Inside a dark camera chamber hangs a terminal box that needs its lid. The box is a bent steel channel, 260 wide, 170 high and 90 deep, open at the front and at both ends of its 260 mm width. Datum: the middle of its front.

Along the upper and lower front edges run 20 mm lips with M4 clinch nuts at x ±110, y ±73. The back of the box is screwed to a flat profile, which the lid must not touch. Cable glands fill the top, so nothing may lap over there. Terminals and a network switch inside carry 24 V; dust and stray fingers should stay out, and the lamps nearby must find nothing shiny. A technician takes the lid off from the front, perhaps once a year. One per machine, 12 a year.

Three sides are open, so one U-shaped lid closes them all: a front of 266 x 170 mm with a 90 mm flange at each end. Lifting it off bares the terminals from the front and from both ends, and the top stays free for the glands.

It is laser cut and bent from 1.5 mm DC01. Between the flanges it measures 263 mm, which leaves 1.5 mm at each end of the box for coat and bending error. The front's 1.5 mm lies on the lips, so the flanges stop 1.5 mm short of the plane of the box's back and can't touch the profile.

Four 5 mm holes match the M4 nuts; they are half a millimetre over the usual clearance, because two bent pieces have to meet. Nothing loads the lid, so the sheet only has to hold its shape. It is powder coated matt black for the cameras' sake.

The part in CadQuery (millimetres):

```python
"""Junction cover. Its two flanges shut the ends of the box. Its outer face lies on z = 0, so the box's front is at z = -1.5."""

import cadquery as cq

CLEAR = {3: 3.4, 4: 4.5, 5: 5.5, 6: 6.6, 8: 9, 10: 11}
SHEET = 1.5
JUNCTION = (260, 170, 90)
LID_HOLES = (220, 146)


def block(wide, long, z0, z1, radius):
    """A block from z0 up to z1 with its two long top edges rounded."""
    return (
        cq.Workplane("XY", origin=(0, 0, z0))
        .box(wide, long, z1 - z0, centered=(True, True, False))
        .edges("|Y and >Z")
        .fillet(radius)
    )


def flanges(wide, deep, long, t=SHEET):
    """A web on z = 0 with a flange turned down at both ends."""
    return block(wide, long, -deep, 0, 2 * t).cut(block(wide - 2 * t, long, -deep, -t, t))


result = (
    flanges(JUNCTION[0] + 4 * SHEET, JUNCTION[2], JUNCTION[1])
    .faces(">Z")
    .workplane(origin=(0, 0, 0))
    .rarray(*LID_HOLES, 2, 2)
    .hole(CLEAR[4] + 0.5, SHEET)
)
```
